Three of these hold the sliding bumper of a robotic mower down on its hull and guide it, which makes 90,000 a year. With the hull's top face as datum, the bumper's deck is 3 mm thick and slides on that face, with a slot that is 10.3 mm wide at its narrow end and opens at 45 degrees to 20.3 mm; the hull offers a recess 7.45 mm wide and 2.9 mm deep, with a pilot below it for a 4.2 mm thread-forming screw. The deck must slide freely in rain and grit, while one post may see 95 N upward if somebody lifts the mower by its bumper, and about 200 N sideways in a blow at full speed.

The deck has to slide under the post yet never be clamped by its screw. So the post is a bush that stands on the hull, 10 mm across and 3.3 mm high, which leaves the 3 mm deck 0.3 mm of play however hard the screw is drawn.

A flange 30 mm across and 2.5 mm thick holds the deck down. With the post in the middle of the slot's wide part it still covers almost 5 mm at each side.

Sideways blows should not bend the screw. A spigot of 7.2 mm enters the hull by 2.7 mm and takes them: 200 N on its ring of 25 mm² is 8 MPa in shear. Acetal slides on the bumper without grease and hardly swells in rain. The plain round shape needs only a two-plate mould, gated at the flange.

CAD program (CadQuery, mm):

```python
"""Bumper post. A flanged bush under which the bumper slides."""

import cadquery as cq

WALL = 3
CLEAR = 4.5
POST_D = 10
POST_SPIGOT = (7.2, 2.7)
POST_HIGH = 5.8


under, r, low = WALL + 0.3, POST_SPIGOT[0] / 2, -POST_SPIGOT[1]
post = (
    cq.Workplane("XZ")
    .polyline([
        (CLEAR / 2, low),
        (r - 0.3, low),
        (r, low + 0.3),
        (r, 0),
        (POST_D / 2, 0),
        (POST_D / 2, under),
        (15, under),
        (15, POST_HIGH),
        (CLEAR / 2, POST_HIGH),
    ])
    .close()
    .revolve(360, (0, 0, 0), (0, 1, 0))
)

result = post
```
